The operator reads the blades' position from a small flag behind the front panel. This part joins the flag to the hub on the blade shaft, so that the flag shows where the shaft really is.

Distances are from the hub's front face, toward the operator:
- The hub has a 20 mm bore, free to a depth of 11 mm.
- Two mechanism plates, each with a 12.5 mm hole on the same axis, stand at 17 to 22 mm and at 97 to 102 mm. The part must turn in them without rubbing.
- The flag's back lies at 196 mm. It is 1.5 mm aluminium, weighs about 10 g and reaches out 105 mm. One M4 screw in the middle holds it and reaches 7.5 mm in.

The shaft turns 49° each way, within about 80 ms. The place is dry and indoors. 600 a year.

A flag of 10 g needs hardly any torque, so what matters here is reach and a seat that does not slip. The spindle is turned in one piece from free-cutting steel and zinc plated.

Its foot is 20.05 mm across and 10 mm long, pressed into the hub's 20 mm bore. The 0.05 mm of interference is enough for so light a load, and no pin is needed. The foot ends 1 mm short of the bore's free depth.

From there the spindle runs 196 mm forward at 12 mm diameter. In the plates' 12.5 mm holes this leaves 0.25 mm all round. It turns freely, yet the holes limit how far a knock can bend it.

The front end is flat for the flag and tapped M4, 12 mm deep, for a screw that reaches 7.5 mm. As the spindle is long and thin, it is turned with its end on the tailstock's centre.

On a plain end, only the grip of that one screw would keep the flag from turning on the spindle. If the screw worked loose, the flag could drop and show a false position, and someone might trust it and touch a live cable. So the end also has a 2 mm hole, 4 mm off the axis and 4.8 mm deep, for a dowel pin 6 mm long. The pin stands out 1.2 mm, less than the flag's 1.5 mm, so the screw still clamps the flag. The flag's designer is asked for a slot to match: 2.2 mm wide, from the screw's hole straight up to 5.5 mm from the middle, as the flag stands with the shaft in its middle position.

The pin holds the flag only until the screw has backed out 1.2 mm, which is 1.7 turns. The screw is therefore set in threadlocker.

The spindle is pressed into the hub with the pin's hole straight above the axis when the shaft is in its middle position. The pin goes in after that, so that the press does not bear on it.

The part in OpenSCAD (millimetres):

```openscad
// Flag spindle. z = 0 is the end of its foot, 10 mm inside the hub; the hub's front face is at z = 10.
// GENEVA_Y and FLAG_Y are the places of the foot's end and of the flag's back, from the cabinet's front.

$fn = 96;

PITCH = 0.7;      // M4
TAP_DRILL = 3.3;  // M4
DRIVEN = 0.05;
SHAFT_D = 20;
GENEVA_Y = 232;
GENEVA_T = 10;
FLAG_Y = 26;
FLAG_THREAD = 12;
PIN_D = 2;        // dowel that fixes the flag's angle
PIN_R = 4;        // from the axis; y points up in the shaft's middle position
PIN_DEPTH = 4.8;  // a dowel 6 long then stands out 1.2

length = GENEVA_Y - FLAG_Y;
eps = 0.01;

// A blind thread from the mouth down to its end, drilled three pitches deeper.
module tapped(size, mouth, end) {
    beyond = 3 * PITCH;
    translate([0, 0, end])
        cylinder(d = size, h = mouth - end + eps);
    translate([0, 0, end - beyond])
        cylinder(d = TAP_DRILL, h = mouth - end + beyond + eps);
}

// A shaft along z in two steps, each a diameter and the z where it ends, with a lead-in at both ends.
module stepped(d1, end1, d2, end2, lead = 0.5) {
    rotate_extrude()
        polygon([
            [0, 0],
            [d1 / 2 - lead, 0],
            [d1 / 2, lead],
            [d1 / 2, end1],
            [d2 / 2, end1],
            [d2 / 2, end2 - lead],
            [d2 / 2 - lead, end2],
            [0, end2]
        ]);
}

difference() {
    stepped(SHAFT_D + DRIVEN, GENEVA_T, 12, length);
    tapped(4, length, length - FLAG_THREAD);
    translate([0, PIN_R, length - PIN_DEPTH])
        cylinder(d = PIN_D, h = PIN_DEPTH + eps);
}
```
